The bench under a wafer sorter's aligner and flipper needs a rail at its rear edge, between two stainless posts 2260 mm apart; the rail takes half the weight of bench and stations, about 200 N spread along it, and holds the edges of the machine's rear skins. Measured from mid-span, the bench's underside and the posts' rear plane, the bench has M4 holes at x ±800, 25 mm forward; upper and lower skins meet 25 mm down and have M4 holes at x ±180 and ±1070, 13 mm down in the upper and 37 mm in the lower ones, and a service plate adds one at x 0, 37 mm down. Two M6 earth studs stand on its front at x ±40, 25 mm down, in a control bay at 20 to 25 °C, and 20 machines a year need one rail each.

This rail is a long, lightly loaded beam that must also offer threads on two faces. I use 50 mm square 304 stainless tube, sawn to 2260 mm and welded between the posts.

Its stiffness is ample. With I = (50⁴ − 42⁴) / 12 = 261 500 mm⁴, 200 N spread along it bends it by 5 × 200 × 2260³ / (384 × 200 000 × 261 500) = 0.6 mm, even if its ends merely rested; welded ends reduce that.

The wall is 4 mm for the sake of the screws. Eleven M4 holes are tapped through it, nine in the rear face and two in the top, and each has 4 / 0.7 = 5.7 pitches of thread. Nuts could not be reached in a closed tube. The 50 mm height takes both rows of skin screws, 24 mm apart, with 13 mm left to each edge.

A 3 mm hole in the underside drains pickling liquid, which the threaded holes higher up would leave inside.

CAD program (CadQuery, mm):

```python
"""Rear bench rail, where it stands in the machine.

x = 0 is mid-span, y runs to the rear and z up from the floor.
The posts' rear plane is y = 1480, the bench's underside z = 822.
"""

import cadquery as cq

DEPTH = 1480
TUBE, TUBE_R = 50, 5
TAP_WALL = 4
INNER_X = 1130
BENCH_Z = 822
REAR_RAIL_YS = (DEPTH - TUBE, DEPTH)
VENT = 3
SCREW_D = 4
BENCH_SCREW_XS = (-800, 800)
REAR_SPLIT_Z = BENCH_Z - TUBE / 2
REAR_SCREW_XS = (180, 1070)

mid_y = sum(REAR_RAIL_YS) / 2
center = (0, mid_y, BENCH_Z - TUBE / 2)

# Square tube with rounded corners
bore = (
    cq.Workplane("XY", origin=center)
    .box(2 * INNER_X, TUBE - 2 * TAP_WALL, TUBE - 2 * TAP_WALL)
    .edges("|X")
    .fillet(TUBE_R - TAP_WALL)
)
rail = (
    cq.Workplane("XY", origin=center)
    .box(2 * INNER_X, TUBE, TUBE)
    .edges("|X")
    .fillet(TUBE_R)
    .cut(bore)
)

# Vent in the underside
rail = (
    rail.copyWorkplane(cq.Workplane("XY", origin=(0, 0, BENCH_Z - TUBE)))
    .pushPoints([(INNER_X - 200, mid_y)])
    .circle(VENT / 2)
    .cutBlind(TAP_WALL)
)

# Tapped holes in the back wall: rear skins above and below the split, service panel in the middle
rear_points = [
    (side * x, z)
    for z in (REAR_SPLIT_Z - 12, REAR_SPLIT_Z + 12)
    for side in (-1, 1)
    for x in REAR_SCREW_XS
]
service_point = (0, REAR_SPLIT_Z - 12)
rail = (
    rail.copyWorkplane(cq.Workplane("XZ", origin=(0, DEPTH, 0)))
    .pushPoints(rear_points + [service_point])
    .circle(SCREW_D / 2)
    .cutBlind(TAP_WALL)
)

# Tapped holes in the top wall for the bench
result = (
    rail.copyWorkplane(cq.Workplane("XY", origin=(0, 0, BENCH_Z)))
    .pushPoints([(x, mid_y) for x in BENCH_SCREW_XS])
    .circle(SCREW_D / 2)
    .cutBlind(-TAP_WALL)
)
```
